Needed: a pulley that leads a polyester lifting strap from nearly level to straight down, many times a day, in dusty and damp air.

- Strap: 50 mm wide, 2 mm thick, 1.4 kN in use and 3.9 kN at the hoist's peak. It must not climb off or chafe.
- The strap's middle must hang 31 mm from the axle's centre.
- The pulley runs on two sealed ball bearings 6005 (25 × 47 × 12 mm) on a fixed axle. Circlips on the axle, 66.1 mm apart, hold the bearings from outside.
- A flat plate lies 42 mm above the axle's centre.

The farm won't grease or adjust it. Yearly need: 300.

Half the strap's thickness off the 31 mm leaves a tread radius of 30 mm, so the tread is 60 mm across. The strap presses on it with 3,900 / (30 × 50) = 2.6 MPa at most, which acetal carries easily. Acetal doesn't rust and is kind to webbing. It turns cleanly from rod, so 300 a year need no mould.

Between the rims the tread is 54 mm wide, which gives the strap 2 mm on each side. The rims stand 6 mm high, at 72 mm across, and pass 6 mm below the plate.

The body is 66 mm wide, to suit the circlips. Each end is bored 12 mm deep for its bearing, 0.08 mm under size for a press fit, with a 1 mm lead-in. The bore between is 42 mm and leaves shoulders for the bearings' outer rings. Over the bearings 6.5 mm of wall remains.

CAD program (OpenSCAD, mm):

```openscad
// Strap roller.

$fn = 180;

LEAD_IN = 1;

ROLLER_D = 60;
ROLLER_RIM = 72;
ROLLER_HALF = 33;
ROLLER_SEAT = 47;
ROLLER_BEARING = 12;
ROLLER_PRESS = 0.08;  // of the bearings in the plastic roller
ROLLER_BORE = 42;
STRAP_ROOM = 54;
ROLLER_RECESS = ROLLER_HALF - ROLLER_BEARING;
ROLLER_SEAT_R = (ROLLER_SEAT - ROLLER_PRESS) / 2;

// (radius, z) corners of the upper half, from the bore out to the strap
half = [
    [ROLLER_BORE / 2, ROLLER_RECESS],
    [ROLLER_SEAT_R, ROLLER_RECESS],
    [ROLLER_SEAT_R, ROLLER_HALF - LEAD_IN],
    [ROLLER_SEAT_R + LEAD_IN, ROLLER_HALF],
    [ROLLER_RIM / 2, ROLLER_HALF],
    [ROLLER_RIM / 2, STRAP_ROOM / 2],
    [ROLLER_D / 2, STRAP_ROOM / 2],
];

module roller() {
    rotate_extrude()
        polygon(concat(
            half,
            [for (i = [len(half) - 1 : -1 : 0]) [half[i][0], -half[i][1]]]
        ));
}

roller();
```
